In a switch drive, a sliding rack turns a hexagonal spindle through this part. Datum: the spindle's axis and the top face of the cam on which the part stands.
- Spindle: hexagon 8.5 across flats.
- Rack: module 0.8, pressure angle 20°, pitch line 8.0 from the axis, from 1.4 to 11.4 above the cam. Its tooth tips are 7.2 from the axis. In the drive's middle position a corner of the hexagon points at the rack, at the middle one of its tooth gaps.
- A star wheel sits on top of the part, its underside 14.8 above the cam. The part sets that distance.
- It turns 90° each way in about 10 ms. The rack pulls with 250 N, at most 425 N; the hand key can load the teeth with 525 N against a stop. Buffers stop the rack with about 2 kN, and the spindle's inertia puts part of that on the teeth.
- Light grease, indoors.
- 3,000 a year.

A pitch line 8 from the axis and module 0.8 give 16 / 0.8 = 20 teeth. They are cut full circle, as hobbing does anyway. Since 60° is 3⅓ teeth, only two of the hexagon's six positions, half a turn apart, time them correctly. The other four put the spindle a third of a tooth, 6°, out of time with the rack, and on a plain part nothing would tell them apart. So one of the two teeth in line with a corner of the hexagon has a dot on its upper end, 0.8 across and lasered 0.1 deep; in the middle position that tooth goes into the rack's middle gap.

The teeth run to 10.8 above the cam and so mesh over 9.4 of the rack. With 525 N on one tooth, 525 / (9.4 x 0.8 x 0.32) is about 220 MPa. 42CrMo4 carries that; the share of the buffers' blow is to be tested. Nitriding hardens the flanks against wear. They are thinned slightly, for backlash.

Above the teeth a 13 mm hub passes the rack's tips with 0.7 to spare and carries the star wheel. The length of 14.8 is ground, since it places the wheel. The broached hexagon is 8.65 across flats with rounded corners, which leaves about 2 of steel under the tooth roots.

The part in build123d (millimetres):

```python
"""Pinion."""

import math
from build123d import *

BOTH = (1, -1)
HEXAGON_BORE = 8.65
HEXAGON_BORE_R = 0.5
LINK_LEVEL = 15.4
HUB_D = 13
CAM_T = 3
CAM_HUB = 2.2
MODULE, TEETH, BACKLASH, PRESSURE = 0.8, 20, 0.08, 20
PINION_R = MODULE * TEETH / 2
PINION_LEVEL, PINION_FACE = LINK_LEVEL + CAM_HUB + CAM_T, 10.8
DOT_D, DOT_DEEP = 0.8, 0.1
STAR_LEVEL = 35.4


def discs(d, centres=((0, 0),)):
    with BuildSketch() as sketch:
        with Locations(*centres):
            Circle(d / 2)
    return sketch.sketch


def hexagon(across_flats, r=0):
    with BuildSketch() as sketch:
        RegularPolygon(across_flats / 2, 6, major_radius=False)
        if r:
            fillet(sketch.vertices(), r)
    return sketch.sketch


def pad(sketch, start, end, draft=0, plane=Plane.XY, mode=Mode.ADD, r=0):
    """Extrudes a sketch from one height over the plane to another; with draft it narrows on the way, and r rounds its end."""
    prism = extrude(sketch, amount=abs(end - start), dir=(0, 0, 1), taper=draft, mode=Mode.PRIVATE)
    if r:
        prism = Part([solid.fillet(r, solid.edges().group_by(Axis.Z, tol_digits=3)[-1]) for solid in prism.solids()])
    if end < start:
        prism = prism.mirror(Plane.XY)
    add(prism.moved(plane.offset(start).location), mode=mode)


def pocket(sketch, start, end, draft=0, plane=Plane.XY, r=0):
    pad(sketch, start, end, draft, plane, Mode.SUBTRACT, r)


base_r, root, tip = PINION_R * math.cos(math.radians(PRESSURE)), PINION_R - 1.25 * MODULE, PINION_R + MODULE

def flank(r, side):
    unrolled = [math.tan(a) - a for a in (math.radians(PRESSURE), math.acos(min(base_r / r, 1)))]
    angle = (math.pi * MODULE / 2 - BACKLASH / 2) / (2 * PINION_R) + unrolled[0] - unrolled[1]
    return (r * math.cos(angle), side * r * math.sin(angle))

with BuildSketch() as tooth:
    with BuildLine():
        for s in BOTH:
            Spline([flank(base_r + (tip - base_r) * (k / 4) ** 1.5, s) for k in range(5)])
        Polyline(flank(base_r, 1), flank(root - 0.3, 1), flank(root - 0.3, -1), flank(base_r, -1))
        ThreePointArc(flank(tip, -1), (tip, 0), flank(tip, 1))
    make_face()
with BuildPart() as pinion:
    with BuildSketch():
        Circle(root)
        with PolarLocations(0, TEETH):
            add(tooth.sketch)
    extrude(amount=PINION_FACE)
    pad(discs(HUB_D), PINION_FACE, STAR_LEVEL - PINION_LEVEL)
    pocket(hexagon(HEXAGON_BORE, HEXAGON_BORE_R), 0, STAR_LEVEL - PINION_LEVEL)
    pocket(discs(DOT_D, [(MODULE / 2 - PINION_R, 0)]), PINION_FACE - DOT_DEEP, PINION_FACE)  # marks a tooth in line with a corner of the hexagon

result = pinion.part
```
